This is the body of a carton gripper: it carries the suction cups and spreads the vacuum to them.

Datum: centre of the top face, x along, y across, in mm.
- Forty bellows cups of 40 diameter on G1/8 fittings, 17 across flats, 6 of thread, cover at least 320 x 230.
- Mounting plate on top: four M6 screws at (±50, ±72), reaching 8 deep.
- An end block of 252 x 48 closes each end over a gasket. Eight M5 screws at y = ±24 and ±119, 17 above and below mid-height, reach 11 to 13 deep. A recess of 222 x 20 in each block joins whatever opens into it.
- Blow-off fitting M5, 4 of thread, at (80, 72).
- Vacuum up to 0.8 bar; cartons up to 21 kg.
- Length with both blocks under 400. Keep it light, as it hangs at the end of an arm.
- Packing hall, cardboard dust. Yearly need: 300.

The vacuum space has the same section from end to end, so I extrude it in 6063-T6 and saw it to 310 mm. A year takes 93 m. Milling the same box from solid would turn most of the block into chips.

The section is 250 x 46 mm, with a 3 mm top and sides and a 4 mm floor that gives the cups' G1/8 threads four turns. Four ribs of 2.6 mm make five chambers, one over each row of eight cups. They also hold the top up. At 0.8 bar the widest span, 49 mm, sees 0.08 x 49² / 12 / 1.5 = 11 MPa.

Cups stand 41 mm apart along the rows, so their lips nearly touch, and 48 mm across. Solid lands in the section take the M5 screws at the ends and the M6 screws on top. The blow-off hole is drilled through one land onto a rib. At 4.2 mm it is wider than the rib and opens into both chambers. A groove runs along each side.

The model, in build123d:

```python
"""Gripper profile."""

import math
from types import SimpleNamespace as Sizes
from build123d import *

PITCH = {3: 0.5, 4: 0.7, 5: 0.8, 6: 1, 8: 1.25, 10: 1.5, 12: 1.75, 16: 2}
TAP_DRILL = {3: 2.5, 4: 3.3, 5: 4.2, 6: 5, 8: 6.8, 10: 8.5, 12: 10.2, 16: 14}
G18 = (9.73, 0.907)
ADAPTER_SCREWS = (50, 72)
PROFILE_L, PROFILE_W, PROFILE_H, PROFILE_WALL, PROFILE_FLOOR, PROFILE_RIB = 310, 250, 46, 3, 4, 2.6
BLOW_OFF_X = 80  # a port in the far screw land
CUP_PITCH = (41, 48)
CUP_COUNT = (8, 5)


def half_section(*points):
    """A section about the z axis through points (r, z); a third number is the radius of the arc that ends there."""
    with BuildSketch(Plane.XZ) as section:
        with BuildLine():
            for a, b in zip(points, points[1:] + points[:1]):
                if len(b) > 2:
                    RadiusArc(a[:2], b[:2], b[2])
                elif math.dist(a[:2], b) > 1e-6:
                    Line(a[:2], b)
        make_face()
    return section.sketch


def drilled(at, along, d, depth, blind=False, cbore=None, csk=0, ream=False):
    return Sizes(at=Vector(at), along=Vector(along).normalized(), d=d, depth=depth, blind=blind, cbore=cbore, csk=csk, ream=ream, tap=0)


def tapped(at, along, m, depth, blind=True, pitch=None, deep=0):
    """Thread m, depth long; a blind one is drilled three pitches further, or as deep as given."""
    hole = drilled(at, along, round((m - pitch) * 20) / 20 if pitch else TAP_DRILL[m], deep or depth + 3 * (pitch or PITCH[m]) * blind, blind)
    hole.tap, hole.tap_depth, hole.pitch = m, depth, pitch or PITCH[m]
    return hole


def drill(holes):
    """Cuts the holes out of the piece that is being built."""
    tools = []
    for h in holes:
        r = h.d / 2
        wall = [(h.tap / 2, -0.5), (h.tap / 2, h.tap_depth), (r, h.tap_depth)] if h.tap else [(r, -0.5)]
        if h.cbore:
            wall = [(h.cbore[0] / 2, -0.5), (h.cbore[0] / 2, h.cbore[1]), (r, h.cbore[1])]
        if h.csk:
            wall = [(h.csk / 2 + 0.5, -0.5), (r, h.csk / 2 - r)]
        tool = Solid.revolve(half_section((0, -0.5), *wall, (r, h.depth), (0, h.depth + 0.6 * r * h.blind)).face(), 360, Axis.Z)
        tools.append(Plane(h.at, z_dir=h.along) * tool)
    add(tools, mode=Mode.SUBTRACT)


UP = (0, 0, 1)
DOWN = (0, 0, -1)


def corners(x, y):
    return [(a * x, b * y) for a, b in ((1, 1), (-1, 1), (-1, -1), (1, -1))]


PROFILE_SCREWS = [(y, z - PROFILE_H / 2) for across in (PROFILE_W / 2 - 6, CUP_PITCH[1] / 2) for y, z in corners(across, PROFILE_H / 2 - 6)]


def profile_section():
    """Five vacuum chambers, one over each row of cups, with a groove along each side and lands for the screws."""
    with BuildSketch() as chambers:
        with Locations((0, (PROFILE_FLOOR - PROFILE_WALL - PROFILE_H) / 2)):
            Rectangle(PROFILE_W - 2 * PROFILE_WALL, PROFILE_H - PROFILE_WALL - PROFILE_FLOOR)
        with Locations((0, -PROFILE_H / 2)):
            with GridLocations(CUP_PITCH[1], 0, CUP_COUNT[1] - 1, 1):
                Rectangle(PROFILE_RIB, PROFILE_H, mode=Mode.SUBTRACT)
            with GridLocations(PROFILE_W, 0, 2, 1):
                Rectangle(2 * (4 + PROFILE_WALL), 5 + 2 * PROFILE_WALL, mode=Mode.SUBTRACT)
        with Locations(*PROFILE_SCREWS):
            Rectangle(10, 10, mode=Mode.SUBTRACT)
        with GridLocations(2 * ADAPTER_SCREWS[1], 0, 2, 1):
            Rectangle(11, 32, mode=Mode.SUBTRACT)
    with BuildSketch() as section:
        with Locations((0, -PROFILE_H / 2)):
            Rectangle(PROFILE_W, PROFILE_H)
            with GridLocations(PROFILE_W, 0, 2, 1):
                Rectangle(8, 5, mode=Mode.SUBTRACT)
        add(chambers.sketch, mode=Mode.SUBTRACT)
        fillet(section.vertices(), 0.8)
    return section.sketch


def cup_places():
    return [((i - (CUP_COUNT[0] - 1) / 2) * CUP_PITCH[0], (j - (CUP_COUNT[1] - 1) / 2) * CUP_PITCH[1]) for j in range(CUP_COUNT[1]) for i in range(CUP_COUNT[0])]


def profile_holes():
    return ([tapped((x, y, -PROFILE_H), UP, G18[0], PROFILE_FLOOR, blind=False, pitch=G18[1]) for x, y in cup_places()]
            + [tapped((x, y, 0), DOWN, 6, 10) for x, y in corners(*ADAPTER_SCREWS)]
            + [tapped((BLOW_OFF_X, ADAPTER_SCREWS[1], 0), DOWN, 5, 6, deep=PROFILE_H / 2)]  # through the land, into the chambers on both sides of the rib
            + [tapped((end * PROFILE_L / 2, y, z), (-end, 0, 0), 5, 15) for end in (1, -1) for y, z in PROFILE_SCREWS])


with BuildPart() as profile:
    extrude(Plane.YZ * profile_section(), PROFILE_L / 2, both=True)
    drill(profile_holes())

result = profile.part
```
